- Keeps a robot's torch cable apart from the motor leads that run beside it through the forearm's hollow joint.
- Datum: x along the joint's axis, from the elbow.
- At the rear it turns in a fixed lip seal for a 36 mm shaft, x = 94 to 101, behind a guide hole of 38 mm that starts at x = 89.
- In front it is gripped by rubber with 35 mm holes, at x = 504 to 520 and 569 to 577.
- Between them is a liner, 48 mm inside, that turns with the tube. Four leads of 5.5 mm share the gap.
- The torch cable is 20 mm thick; its end nut of 32 mm must pass through.
- It turns ±190° at up to 301°/s, and goes in from the rear.
- 400 a year.

The seal asks for 36 mm outside and the nut for more than 32 mm inside. A 36/33 tube meets both with a wall of 1.5 mm, and leaves 6 mm to the liner for the 5.5 mm leads.

I choose acetal. It is slippery against both the cable and the lip, it insulates, and its edges won't cut a lead. The lip runs at only π × 0.036 × 0.84 turns/s = 0.095 m/s, so a plastic surface will do and nothing needs grinding.

Stock acetal tube has much thicker walls, so this one is extruded to order, 196 m a year, and sawn to 490 mm, from x = 90 to 580. The rear end stays just inside the guide's mouth, and the front stands 3 mm out of the last rubber. The rubber's 35 mm holes grip the tube without any groove or screw, so it can be drawn out to the rear.

Square ends won't do: one of them has to pass through the seal's lip, which a sharp sawn edge can cut or fold, and the front one has to enter the 35 mm holes, which are 1 mm smaller than the tube. So both ends are turned after sawing, with a lead-in on the outside, at 20° down to 34 mm over a length of 2.7 mm. That leaves a tip 0.5 mm thick, rounded by 0.2 mm inside and out; the shoulder is rounded by 1.5 mm. At the rear the lead-in ends 1 mm before the seal, and in front it lies within the 3 mm that stand out, so the lip and the rubber all bear on the full 36 mm.

CAD program (OpenSCAD, mm):

```openscad
// Torch tube. It is drawn along z, which is the brief's x, from the same origin.

$fn = 96;

REAR_END = 93;
CHANNEL_SEAL_X = 569;
CHANNEL_SEAL_T = 8;
TORCH_TUBE = [36, 33];
TORCH_TUBE_X = [REAR_END - 3, CHANNEL_SEAL_X + CHANNEL_SEAL_T + 3];
LEAD_IN = [34, 2.7];  // on both ends, for the seal's lip and the rubber: diameter at the tip, length
TIP_ROUND = 0.2;      // radii on the lead-in's edges
SHOULDER_ROUND = 1.5;
ARC_STEPS = 8;

function polar(radius, angle, centre = [0, 0]) =
    centre + radius * [cos(angle), sin(angle)];

function heading(p, q) = atan2(q[1] - p[1], q[0] - p[0]);

// A convex outline through counterclockwise corners [r, z, radius].
module half_section(corners) {
    n = len(corners);
    polygon([
        for (k = [0 : n - 1])
            let (
                p = corners[k],
                radius = p[2],
                start = heading(corners[(k + n - 1) % n], p),
                turn = (heading(p, corners[(k + 1) % n]) - start + 360) % 360,
                centre = polar(radius / cos(turn / 2), start + turn / 2 + 90, [p[0], p[1]])
            )
            for (i = [0 : ARC_STEPS])
                polar(radius, start - 90 + turn * i / ARC_STEPS, centre)
    ]);
}

outside = TORCH_TUBE[0] / 2;
bore = TORCH_TUBE[1] / 2;
tip = LEAD_IN[0] / 2;
rear = TORCH_TUBE_X[0];
front = TORCH_TUBE_X[1];

rotate_extrude()
    half_section([
        [bore, rear, TIP_ROUND],
        [tip, rear, TIP_ROUND],
        [outside, rear + LEAD_IN[1], SHOULDER_ROUND],
        [outside, front - LEAD_IN[1], SHOULDER_ROUND],
        [tip, front, TIP_ROUND],
        [bore, front, TIP_ROUND]
    ]);
```
